Behind the mounting face of a servo motor, a ball bearing has to be held in the front flange, and the opening round the shaft covered. Depths run rearward from the mounting face.

- The flange has a recess of 109 diameter with its floor at 8, and four M5 threads in that floor on a 94 circle at 45 degrees. The screws have sealing washers of 9 diameter.
- The bearing's outer ring, 85 outside and 75 inside, has its front face at 14. Clamp it; shaft load and a preload spring may push it forward with 610 N.
- A shaft of 44.9 passes through. A circlip of 56 diameter turns with it, from 12.25 to 14.
- Provide a seat for an optional 45 x 62 oil seal, 7 wide, fitted from the front.
- The rim must keep water out (IP67).
- Nothing may stand further forward than -3.2.
- 4,000 a year.

A small ring with steps and pockets, made 4,000 times a year, justifies a pressure die casting in A380. The rim, pilot, seal seat and shaft hole are turned, and the screw holes drilled.

The pilot, 84.7 in diameter, reaches back to 14 and presses on the bearing's outer ring. The plate itself stops at 7.8, 0.2 short of the recess floor, so the screws clamp the bearing and not the casting.

The rim is 108.9 in diameter and has a groove 1.5 deep and 2.7 wide for an O-ring of 2 mm cord. The 62 bore runs from 1 to 8 and ends at a 2.5 mm web. The web's 46 hole clears the shaft by 0.55 all round, and its back stays 1.75 ahead of the circlip.

Eight pockets, 5 deep, thin the ring between ribs and screw bosses. The screw seats are 9.5 wide for the sealing washers.

The part in CadQuery (millimetres):

```python
"""Bearing plate."""

import math
import cadquery as cq

RECESS_D = 109
RECESS_DEEP = 8
REGISTER_L = 7
RIM_PLAY = 0.1
PILOT_PLAY = 0.3
REGISTER_PLAY = 0.01
SEAL_DEEP = 1.55
SEAL_W = 2.7
SEAL_FROM = 2
FINE_STOCK = 0.4
DRAFT = 1.5
LEAD_IN = 0.5
PLATE_D, PLATE_FRONT = 106, -2
DISH_D, DISH_AT, OIL_SEAL_BORE, WEB_AT, WEB_T, PLATE_BORE = 73, 1, 62, 8, 2.5, 46
PLATE_PCD, PLATE_SINK_D, PLATE_SINK_AT = 94, 9.5, 4.5
PLATE_BACK = RECESS_DEEP - 0.2  # it stops short of the flange, so that its pilot clamps the bearing
POCKET_ID, POCKET_OD, POCKET_DEEP, POCKET_RIB, PLATE_BOSS = 79, 97, 5, 4.5, 14.5
FRONT_BEARING, FRONT_BEARING_AT = (45, 85, 19, 57.5, 75, 12), 14
CLEARANCE = {3: 3.4, 4: 4.5, 5: 5.5}
SLOPE = math.tan(math.radians(DRAFT))


def polar(r, angle):
    return r * math.cos(math.radians(angle)), r * math.sin(math.radians(angle))


def circle_of(pcd, count, start=0):
    return [polar(pcd / 2, start + 360 * k / count) for k in range(count)]


QUARTERS = [90 * k for k in range(4)]
PLATE_SCREWS = circle_of(PLATE_PCD, 4, 45)


def section(points):
    """A half section of (radius, z) points, revolved about z; a third number rounds the corner."""
    outline = [corner[:2] for corner in points]
    sketch = cq.Sketch().polygon([*outline, outline[0]])
    for r, z, rounding in [corner for corner in points if len(corner) == 3]:
        sketch = sketch.reset().vertices(cq.selectors.NearestToPointSelector((r, z, 0))).fillet(rounding)
    return cq.Workplane("XZ").placeSketch(sketch.reset()).revolve(360, (0, 0, 0), (0, 1, 0))


def core_pin(d, length):
    """A cored hole, up from z = 0."""
    return section([(0, 0), (d / 2, 0), (d / 2 - length * 1.5 * SLOPE, length, 0.6), (0, length)])


def register(d, z, way, play=REGISTER_PLAY):
    """Outline of a spigot with its O-ring groove, from its shoulder at z to its tip."""
    r = (d - play) / 2
    steps = [(r, 0), (r, SEAL_FROM), (d / 2 - SEAL_DEEP, SEAL_FROM), (d / 2 - SEAL_DEEP, SEAL_FROM + SEAL_W), (r, SEAL_FROM + SEAL_W), (r, REGISTER_L - LEAD_IN), (r - LEAD_IN, REGISTER_L)]
    return [(radius, z + way * along) for radius, along in steps]


BEARING_R = FRONT_BEARING[1] / 2
PLATE_STEP, PLATE_PILOT_R = PLATE_BACK - REGISTER_L, BEARING_R - PILOT_PLAY / 2
PLATE_REGISTER = register(RECESS_D, PLATE_STEP, 1, RIM_PLAY)
PLATE_RIM = [(PLATE_D / 2, PLATE_FRONT), (PLATE_D / 2, PLATE_STEP), *PLATE_REGISTER,
             (PLATE_PILOT_R, PLATE_BACK), (PLATE_PILOT_R, FRONT_BEARING_AT - LEAD_IN), (PLATE_PILOT_R - LEAD_IN, FRONT_BEARING_AT)]
PLATE_HOLE = [(OIL_SEAL_BORE / 2 + LEAD_IN, DISH_AT), (OIL_SEAL_BORE / 2, DISH_AT + LEAD_IN), (OIL_SEAL_BORE / 2, WEB_AT), (PLATE_BORE / 2, WEB_AT), (PLATE_BORE / 2, WEB_AT + WEB_T)]


def pocket_outline(less):
    rib, boss = POCKET_RIB / 2 + less, (PLATE_BOSS / 2 + less) * math.sqrt(2)
    corner = (rib + boss, rib)
    return (
        cq.Sketch()
        .circle(POCKET_OD / 2 - less)
        .circle(POCKET_ID / 2 + less, mode="s")
        .polygon([corner, (PLATE_D, rib), (PLATE_D, PLATE_D - boss), corner], mode="i")
        .reset()
        .vertices()
        .fillet(2.4 - less)
        .reset()
    )


def plate_pocket():
    """One pocket of the ring, between a rib and a screw boss."""
    return (
        cq.Workplane("XY", origin=(0, 0, PLATE_FRONT))
        .placeSketch(pocket_outline(0), pocket_outline(0.7).moved(cq.Location(cq.Vector(0, 0, POCKET_DEEP))))
        .loft(ruled=True)
        .faces(">Z")
        .edges()
        .fillet(1)
    )


def bearing_plate_casting():
    rim, pilot, bore = RECESS_D / 2 + FINE_STOCK, BEARING_R + FINE_STOCK, OIL_SEAL_BORE / 2 - FINE_STOCK
    back, web = PLATE_BACK + FINE_STOCK, WEB_AT + WEB_T
    outside = [(DISH_D / 2, PLATE_FRONT), (PLATE_D / 2 + FINE_STOCK, PLATE_FRONT), (rim, PLATE_STEP - FINE_STOCK), (rim + 0.3, back), (pilot + 0.3, back, 0.6), (pilot, FRONT_BEARING_AT + FINE_STOCK)]
    cored = [(BEARING_R - 3.5, FRONT_BEARING_AT + FINE_STOCK), (BEARING_R - 4.2, 4.5, 1.2), (bore + 3.6, 4.5, 1.2), (bore + 3.1, web, 1)]
    inside = [(PLATE_BORE / 2 - 0.7, web), (PLATE_BORE / 2 - FINE_STOCK, WEB_AT - FINE_STOCK), (bore - 0.4, WEB_AT - FINE_STOCK, 0.6), (bore, DISH_AT), (DISH_D / 2 - 1, DISH_AT, 0.8)]
    casting = section(outside + cored + inside)
    pocket = plate_pocket()
    mirrored = pocket.mirror("XZ")
    for angle in QUARTERS:
        casting = casting.cut(pocket.rotate((0, 0, 0), (0, 0, 1), angle))
        casting = casting.cut(mirrored.rotate((0, 0, 0), (0, 0, 1), angle))
    pin = core_pin(PLATE_SINK_D - 2 * FINE_STOCK, PLATE_SINK_AT - PLATE_FRONT - FINE_STOCK)
    for x, y in PLATE_SCREWS:
        casting = casting.cut(pin.translate((x, y, PLATE_FRONT)))
    return casting


plate = (
    bearing_plate_casting()
    .cut(section([(PLATE_D, PLATE_FRONT), *PLATE_RIM, (0, FRONT_BEARING_AT), (0, 20), (PLATE_D, 20)]))
    .cut(section([(0, DISH_AT), *PLATE_HOLE, (0, WEB_AT + WEB_T)]))  # seat for an optional 45 x 62 oil seal
)
front = cq.Workplane(cq.Plane(origin=(0, 0, PLATE_FRONT), xDir=(1, 0, 0), normal=(0, 0, -1)))
plate = (
    plate.copyWorkplane(front)
    .pushPoints(PLATE_SCREWS)
    .cboreHole(CLEARANCE[5], PLATE_SINK_D, PLATE_SINK_AT - PLATE_FRONT)
)

result = plate
```
